An outdoor control box needs a front that its door closes against. The box is a welded sheet shell, 775 mm wide and 772 mm high, open at the front.

Positions are from the shell's lower left front corner, x to the right and z up:
- The shut door covers x 26 to 760 and z 20 to 752.
- Its rubber seal is 14 mm wide and runs 5 mm inside the door's edge. It needs flat, unbroken metal all round.
- Two hinges are welded on at x = 19, at z = 142 and 630.
- The latch turns about x = 709, z = 384. Its cam reaches 28 mm to the right and must pull against something behind the front.
- The switchgear sits on a mounting plate that spans x 56 to 721 and z 82 to 722, and has to be reached through the opening.

Rain and hose water strike the door. Forty are needed each year.

A flat ring of 2 mm S235 closes the shell's front edge and gives the seal one plane with no joint in it. It is laser-cut in one piece, welded to the shell and painted with it.

The opening starts 21 mm inside the door's edge. The seal ends at 19 mm, so it lies wholly on metal with 2 mm to spare. That leaves an opening of 692 × 690 mm, from x 47 to 739 and z 41 to 731, which uncovers all the switchgear. Its corners are rounded to 16 mm.

The latch decides one more feature. Its cam reaches x = 709 + 28 = 737, which is 2 mm short of the opening's edge, so it would catch nothing. A tab 20 mm high stands 13 mm into the opening at the latch's height, and the cam gets 11 mm of overlap behind it. Being part of the same outline, the tab costs no extra piece or weld.

The model, in FreeCAD:

```python
"""Box frame, drawn lying flat on the shell's front edge: x is as in the brief, y is the brief's z, and the thickness rises toward the door.

BOX, DOOR and DOOR_LATCH are measured in the whole machine; the program takes off the shell's corner.
"""

import FreeCAD as App
import Part
from FreeCAD import Vector

SHELF_Z = 808
BOX = (74, SHELF_Z, 849, 1580)
BOX_T = 2
DOOR = (100, 828, 834, 1560)
DOOR_LAP = 21
DOOR_LATCH = (783, 1192)


def less(points, origin):
    return [(x - origin[0], y - origin[1]) for x, y in points]


def panel(x0, y0, x1, y1, r):
    """A plate between two corners, BOX_T thick, with its upright edges rounded."""
    plate = Part.makeBox(x1 - x0, y1 - y0, BOX_T, Vector(x0, y0, 0))
    upright = [e for e in plate.Edges if e.BoundBox.ZLength > BOX_T / 2]
    return plate.makeFillet(r, upright)


BOX_W = BOX[2] - BOX[0]
BOX_H = BOX[3] - BOX[1]

(x0, z0), (x1, z1) = less([DOOR[:2], DOOR[2:]], BOX)
frame = panel(0, 0, BOX_W, BOX_H, 2)
frame = frame.cut(panel(x0 + DOOR_LAP, z0 + DOOR_LAP, x1 - DOOR_LAP, z1 - DOOR_LAP, 16))

tab_x, tab_z = x1 - DOOR_LAP, DOOR_LATCH[1] - BOX[1]
tab = panel(tab_x - 26 / 2, tab_z - 20 / 2, tab_x + 26 / 2, tab_z + 20 / 2, 4)  # the latch's cam turns in behind this tab
frame = frame.fuse(tab).removeSplitter()

result = frame
Part.show(result)
```
